A servo motor drives a robot's wrist by toothed belt, and needs a mount that lets us set the belt. Datum: the motor's axis in its working position, x toward the driven pulley. The mount lies on a flat cheek, over a 126 mm square window through which the motor hangs. Four M8 screws, with steel washers 16 mm across, enter the cheek at x = ±20, y = ±74. The motor must slide 4.5 mm toward the driven pulley and 1.5 mm away. Its flange has a 95 mm pilot, 3 mm high, and is 12 mm thick, with four M8 screws on a 130 mm circle at 45°; they come from the motor's side. The faced seat is 180 mm across, centred at x = 1.5, and the rim of the motor's pulley starts 32 mm above it, on a 28 mm hub that starts at 4 mm. The belt loads the shaft with up to 1.8 kN. It runs dry, under a cover. Twenty a year.

I make the mount a disc, since the pilot bore and both faces then come from the lathe, true to each other. At 174 mm across it uses the whole 180 mm seat over its 6 mm of travel.

The motor's screws come from behind, so the disc itself is tapped M8. It is 12 mm thick, one and a half thread diameters, and stays 20 mm clear of the pulley's rim. The 95 mm bore goes right through, so the shaft and pulley pass.

Four slots, 10 mm wide, let it slide. They run from 4.5 mm behind each screw to 1.5 mm ahead, because the disc moves and the screws stay. About 4 mm of metal is left outside the slots. Four screws at 15 kN hold 9 kN by friction at 0.15, well over the belt's 1.8 kN. They need their washers: a bare 13 mm head would sink into the slot's edges, but a 16 mm washer bears on some 70 mm², at about 210 MPa, and the alloy yields at 276 MPa. Aluminium 6061-T6 is stiff enough here and light at the end of an arm, and needs no coating.

CAD program (FreeCAD, mm):

```python
"""Motor plate."""

import math
import FreeCAD as App
import Part
from FreeCAD import Vector


def circle_of(d, count, start=None):
    start = 180 / count if start is None else start
    return [(d / 2 * math.cos(a), d / 2 * math.sin(a)) for a in (math.radians(start + 360 * k / count) for k in range(count))]


def corners(wide, high, x=0, y=0):
    return [(x + i * wide / 2, y + j * high / 2) for i, j in ((1, 1), (-1, 1), (-1, -1), (1, -1))]


WRIST_MOTOR = {"pilot": 95, "circle": 130, "screw": 8}

MOTOR_PLATE, BELT_SLOT = (174, 12), (10, 4.5, 1.5)  # across, thick; the slots' width, and the motor's travel to slacken and to tighten the belt
PLATE_SCREWS = corners(40, 148)
CHAMFER = 0.5


def slot(start, end, y, width, depth):
    """A slot along X between two end centres, upwards from z = 0."""
    r = width / 2
    edges = [
        Part.LineSegment(Vector(start, y - r, 0), Vector(end, y - r, 0)).toShape(),
        Part.Arc(Vector(end, y - r, 0), Vector(end + r, y, 0), Vector(end, y + r, 0)).toShape(),
        Part.LineSegment(Vector(end, y + r, 0), Vector(start, y + r, 0)).toShape(),
        Part.Arc(Vector(start, y + r, 0), Vector(start - r, y, 0), Vector(start, y - r, 0)).toShape(),
    ]
    return Part.Face(Part.Wire(edges)).extrude(Vector(0, 0, depth))


def make_motor_plate():
    across, thick = MOTOR_PLATE
    disc = Part.makeCylinder(across / 2, thick).cut(Part.makeCylinder(WRIST_MOTOR["pilot"] / 2, thick))

    # Both outer rims, and the back rim of the pilot bore
    rims = [e for e in disc.Edges if isinstance(e.Curve, Part.Circle)
            and (abs(e.Curve.Radius - across / 2) < 1e-6 or abs(e.Curve.Center.z) < 1e-6)]
    disc = disc.makeChamfer(CHAMFER, rims)

    threads = [Part.makeCylinder(WRIST_MOTOR["screw"] / 2, thick, Vector(x, y, 0))
               for x, y in circle_of(WRIST_MOTOR["circle"], 4)]
    belt_slots = [slot(x - BELT_SLOT[1], x + BELT_SLOT[2], y, BELT_SLOT[0], thick) for x, y in PLATE_SCREWS]
    return disc.cut(threads + belt_slots)


result = make_motor_plate()
Part.show(result)
```
